A user's bare fingertip presses on this part and should feel the surface of a solid object. A small drive tips it about a level shaft.

- Contact face: flat, at least 25 mm across, comfortable to touch at its edge.
- Shaft: 3 mm diameter, running straight across behind the face. It has a flat 4 long midway between the yoke's cheeks, 1 mm from its centre, and must be removable.
- Room: the yoke's cheeks are 33 mm apart, and its floor is 18 mm from the shaft's axis. The part tips by up to 69° to one side of upright and 43° to the other.
- Load: 10 N, pressing or dragging in any direction.
- The drive can turn it against 0.024 N m continuously, and should still do so while a finger drags across the face.
- Three a year, used in a dry room.

The dragging finger sets the main dimension. A 10 N drag along the face acts on a lever equal to the distance from face to shaft axis. At 2.3 mm that is 0.023 N m, just within the drive's 0.024. It leaves 0.8 mm of metal in front of the shaft's bore.

That sum holds only for a finger on the shaft's line. Nearer the rim, its press tips the disc too: 10 N at the edge of the flat face, 14.5 mm out, is 0.145 N m, six times what the drive can turn. A drag outward adds its 0.023, which makes 0.168 N m. No thickness of disc cures this, so the drive's designer is asked to put a 17:1 gearhead on the motor. At 80 % efficiency the drive then turns 0.024 × 17 × 0.8 = 0.33 N m continuously, about twice what the finger asks. Its current is to be limited to 0.2 N m at the shaft, so that the rim pushes a finger with no more than 14 N. The price is speed, which falls from 3300° to about 190° a second, and a motor some 20 mm longer, for which that designer has to find room.

The disc is turned from aluminium 6061-T6, 30 mm across and 7 mm thick. A 0.5 mm chamfer takes the sharpness off the rim and leaves 29 mm flat. Between the cheeks there is 1.5 mm on each side, and the rim clears the floor by 2.4 mm as it tips.

Most of the thickness lies behind the shaft. There an M2 set screw has 3.2 mm of thread and bears on the shaft's flat, so the touched face has no hole. The cross bore is reamed right through, so the shaft slides out sideways.

CAD program (OpenSCAD, mm):

```openscad
// Pad, drawn lying with its face up (+z), not upright; the shaft's axis is the x axis.

$fn = 192;

LEAD_IN = 0.3;
PAD_D = 30;
PAD_T = 7;
PAD_FACE = 2.3;
PAD_EDGE = 0.5;
PAD_SHAFT_D = 3;
PAD_TAP_D = 2;
eps = 0.01;

// A reamed through hole, from its mouth along +z.
module ream(d, depth) {
    r = d / 2;
    rotate_extrude()
        polygon([
            [0, -eps], [r + LEAD_IN, -eps], [r + LEAD_IN, 0],
            [r, LEAD_IN], [r, depth + eps], [0, depth + eps]
        ]);
}

module barrel(d, z0, z1, edge) {
    r = d / 2;
    rotate_extrude()
        polygon([
            [0, z0], [r - edge, z0], [r, z0 + edge],
            [r, z1 - edge], [r - edge, z1], [0, z1]
        ]);
}

module pad() {
    difference() {
        barrel(PAD_D, PAD_FACE - PAD_T, PAD_FACE, PAD_EDGE);

        // shaft
        translate([PAD_D / 2, 0, 0])
            rotate([0, -90, 0])
                ream(PAD_SHAFT_D, PAD_D);

        // tapped hole, from the back into the shaft's hole
        translate([0, 0, PAD_FACE - PAD_T - eps])
            cylinder(d = PAD_TAP_D, h = PAD_T - PAD_FACE + eps);
    }
}

pad();
```
